- Front right leg of a narrow hall table. Datum: the leg's vertical centre line and the floor; the top rests on the leg at 816 mm.
- Side apron: shoulder 22.5 mm behind the centre line. Tenon 102 high, 8 thick, 22 long, centred 7.5 mm to the right at 747 mm.
- Stretcher: same shoulder and offset. Tenon 33 high, 8 thick, 22 long, at 228 mm.
- Lower front rail: shoulder 22.5 mm to the left. Two tenons 12 high, 8 thick, 22 long, 8 mm in front of and behind the centre line, at 688 mm.
- Upper front rail: same shoulder. It drops in from above with a dovetail 12 thick and 17.5 long, 24.7 wide at the neck and 29.7 at the tip, centred front to back.
- The top's edge is 53.5 mm in front.
- Load: up to 700 N downward. The table tips forward easily, so the foot should stand well forward.
- Dragged over floors in heated homes; 24 a year, premium look.

The leg is solid walnut, 45 mm square, with its grain upright. All joints are routed while the blank is still square and easy to clamp; tapering and rounding follow.

Only the two inner faces taper, over the lowest 180 mm, down to 22 mm. The front and right faces stay plumb, so the foot keeps its full reach forward and outward. The taper starts below the stretcher, which leaves full section at every joint. The foot's bearing face is about 19 mm square after its 1.5 mm chamfer: 700 / 361 = 2 MPa, which is little for wood along the grain. The chamfer keeps the edge from splintering when the table is dragged.

Mortises are 0.2 mm wider than their tenons and 1 mm deeper, so the shoulders close first. Their corners are relieved with a 5 mm cutter to accept square tenons. The dovetail socket is open at the top and 12 mm deep, and its flare stops the leg from spreading away from the rail. The long edges are rounded to 3 mm.

The part in CadQuery (millimetres):

```python
"""Front right leg."""

from math import radians, tan
import cadquery as cq

HEIGHT = 840
TOP_T = 24
LEG, FOOT, TAPER_H, FOOT_CHAMFER = 45, 22, 180, 1.5
BOARD = 20  # thickness of aprons, rails, stretchers and drawer fronts
APRON_H = 138
APRON_SET = 5
STRETCHER_Z = 228
ROUND = 3
FIT, GLUE_ROOM = 0.2, 1  # play across a joint, and room under a tenon
TENON_T = 8
TENON_L = 22
APRON_TENON_W, STRETCHER_TENON_W = 102, 33
RELIEF_D, RELIEF_IN = 5, 1.6  # cutter reliefs in the corners
TWIN_H, TWIN_PITCH = 12, 16  # twin tenons of the lower rail
TAIL_ANGLE = 8
TAIL_W = 14
RAIL_TAIL_W, RAIL_TAIL_L, RAIL_TAIL_T = 30, 18, 12  # dovetails of the upper rail
FLARE = tan(radians(TAIL_ANGLE))
LEG_H = HEIGHT - TOP_T
APRON_OFF = (LEG - BOARD) / 2 - APRON_SET
APRON_Z = LEG_H - APRON_H / 2
LOWER_Z = LEG_H - APRON_H + BOARD / 2
FOOT_IN = LEG / 2 - FOOT
LEG_PROFILE = [(-LEG / 2, LEG_H), (-LEG / 2, TAPER_H), (FOOT_IN, FOOT_CHAMFER), (FOOT_IN + FOOT_CHAMFER, 0),
               (LEG / 2 - FOOT_CHAMFER, 0), (LEG / 2, FOOT_CHAMFER), (LEG / 2, LEG_H)]
APRON_MORTISE = (APRON_OFF, APRON_Z, APRON_TENON_W)
END_MORTISES = [APRON_MORTISE, (APRON_OFF, STRETCHER_Z, STRETCHER_TENON_W)]
TWIN_MORTISES = [(y, LOWER_Z, TWIN_H) for y in (-TWIN_PITCH / 2, TWIN_PITCH / 2)]


def relief_pitch(size):
    return size + FIT - 2 * RELIEF_IN


def mortise(plane, tenon_w, tenon_l):
    """The room for a square tenon, below the plane, with corners relieved for the cutter."""
    depth = tenon_l + GLUE_ROOM
    room = cq.Workplane(plane).rect(tenon_w + FIT, TENON_T + FIT).extrude(-depth)
    for y in (-relief_pitch(TENON_T) / 2, relief_pitch(TENON_T) / 2):
        reliefs = (
            cq.Workplane(plane)
            .center(0, y)
            .rarray(relief_pitch(tenon_w), 1, 2, 1)
            .circle(RELIEF_D / 2)
            .extrude(-depth)
        )
        room = room.union(reliefs)
    return room


post = (
    cq.Workplane("XZ")
    .polyline(LEG_PROFILE)
    .close()
    .extrude(LEG, both=True)
    .intersect(
        cq.Workplane("YZ")
        .polyline([(-u, z) for u, z in LEG_PROFILE])
        .close()
        .extrude(LEG, both=True)
    )
    .edges()
    .filter(lambda e: e.Length() > 2 * LEG)
    .fillet(ROUND)
)

for off, z, width in END_MORTISES:
    post = post.cut(mortise(cq.Plane((off, LEG / 2, z), (0, 0, 1), (0, 1, 0)), width, TENON_L))
for off, z, width in TWIN_MORTISES:
    post = post.cut(mortise(cq.Plane((-LEG / 2, off, z), (0, 0, 1), (-1, 0, 0)), width, TENON_L))

# socket for the upper rail; the cutter runs on past its floor in both corners
spread = RAIL_TAIL_L * FLARE
floor_z = LEG_H - RAIL_TAIL_T
socket = (
    cq.Workplane("XY", origin=(-LEG / 2, 0, floor_z))
    .polyline([
        (0, spread - RAIL_TAIL_W / 2),
        (RAIL_TAIL_L, -RAIL_TAIL_W / 2),
        (RAIL_TAIL_L, RAIL_TAIL_W / 2),
        (0, RAIL_TAIL_W / 2 - spread),
    ])
    .close()
    .extrude(RAIL_TAIL_T)
)
post = post.cut(socket)
for y in (-(RAIL_TAIL_W - TAIL_W) / 2, (RAIL_TAIL_W - TAIL_W) / 2):
    corner = (
        cq.Workplane("XY", origin=(-LEG / 2, y, floor_z))
        .polyline([(0, 0), (0, TAIL_W / 2 - spread), (RAIL_TAIL_L, TAIL_W / 2), (RAIL_TAIL_L, 0)])
        .close()
        .revolve(180, (0, 0, 0), (-1, 0, 0))
    )
    post = post.cut(corner)

result = post
```
